When a robotic hand's thumb bends at its root, a link makes the tip bend too; it must carry 420 N of compression after a knock, indoors and greased. Two 2 mm pins, 52 mm apart, define its line: the lower one is fixed in the thumb's carrier, and the upper one turns in the cheeks of the tip. Measured along that line from the lower pin and then beside it, a corner of the thumb's bone moves from (36.4, 1.0) to (41.8, 0.6) during the bend and lies on the positive side, while a bush 4.5 mm across moves from (52.7, −4.8) to (49.1, −3.9). Production is 2,000 a year, one for each hand.

A straight bar would hit the bone's corner, which comes within 0.6 mm of the line of force. I bend the outline away from it: at 41 mm the link's edge lies 0.4 mm on the other side, so about 1 mm stays free.

That knee puts the metal off the line. Its middle is 3 mm away, so 420 N bends it with 1,260 N·mm. At 5.2 mm wide and 2 mm thick that gives 140 MPa, and 40 MPa of compression on top. Tempered 420 stainless yields at 600 MPa.

Past the knee the bush needs room. A hollow of 2.6 mm radius at (49, −3.9) clears its 2.25 mm radius at full bend. The waist left there is 2.6 mm wide, but lies on the line of force and is hardly bent.

The flat shape is cut by laser and its eyes are reamed in a jig. The lower eye runs on its pin at 2.03 mm; the upper, at 1.99 mm, grips its pin, which then turns in the longer bearing of the cheeks.

CAD program (OpenSCAD, mm):

```openscad
// Thumb coupling link.

$fn = 96;

EYE_R = 2.2;
LINK_T = 2;
PIN_D = 2;
LIGHT_PRESS = 0.01;
RUN = 0.03;
PIN_LEAD_IN = 0.15;
THUMB_COUPLER = 52;
THUMB_KNEE = [41, -3, 2.6];
THUMB_WAIST = [49, -3.9, -2.6];
COUPLER_EYES = [PIN_D + RUN, PIN_D - LIGHT_PRESS];
eps = 0.01;

function polar(radius, degrees, centre = [0, 0]) =
    [centre[0] + radius * cos(degrees), centre[1] + radius * sin(degrees)];

function full_turn(degrees) = (degrees % 360 + 360) % 360;

// Direction from the wheels' centres to the ends of their common tangent.
function way(a, b) =
    atan2(b[1] - a[1], b[0] - a[0])
    - acos((a[2] - b[2]) / norm([b[0] - a[0], b[1] - a[1]]));

// The arc on wheel b between the tangents from a and to c.
function wheel_arc(a, b, c) =
    let (
        start = way(a, b),
        end = way(b, c),
        sweep = b[2] > 0 ? full_turn(end - start) : -full_turn(start - end),
        steps = max(1, ceil($fn * abs(sweep) / 360))
    )
    [for (i = [0:steps]) polar(b[2], start + sweep * i / steps, b)];

// The outline that runs anticlockwise round circles [u, v, radius]; a negative radius is a hollow.
module belt(wheels) {
    n = len(wheels);
    polygon([
        for (i = [0:n - 1])
            each wheel_arc(wheels[(i + n - 1) % n], wheels[i], wheels[(i + 1) % n])
    ]);
}

// Cranked to pass the bone, and waisted on its line of force to pass the crank bush.
module thumb_coupler_face() {
    u = THUMB_KNEE[0];
    v = THUMB_KNEE[1];
    r = THUMB_KNEE[2];
    belt([
        [0, 0, EYE_R],
        THUMB_KNEE,
        THUMB_WAIST,
        [THUMB_COUPLER, 0, EYE_R],
        [u, v + r + 4, -4]
    ]);
}

// Through hole with a 90 degree lead-in at the top face.
module pin_hole(diameter) {
    translate([0, 0, -eps])
        cylinder(d = diameter, h = LINK_T + 2 * eps);
    translate([0, 0, LINK_T - PIN_LEAD_IN])
        cylinder(
            r1 = diameter / 2,
            r2 = diameter / 2 + PIN_LEAD_IN + eps,
            h = PIN_LEAD_IN + eps
        );
}

difference() {
    linear_extrude(LINK_T)
        thumb_coupler_face();
    for (i = [0:1])
        translate([i * THUMB_COUPLER, 0, 0])
            pin_hole(COUPLER_EYES[i]);
}
```
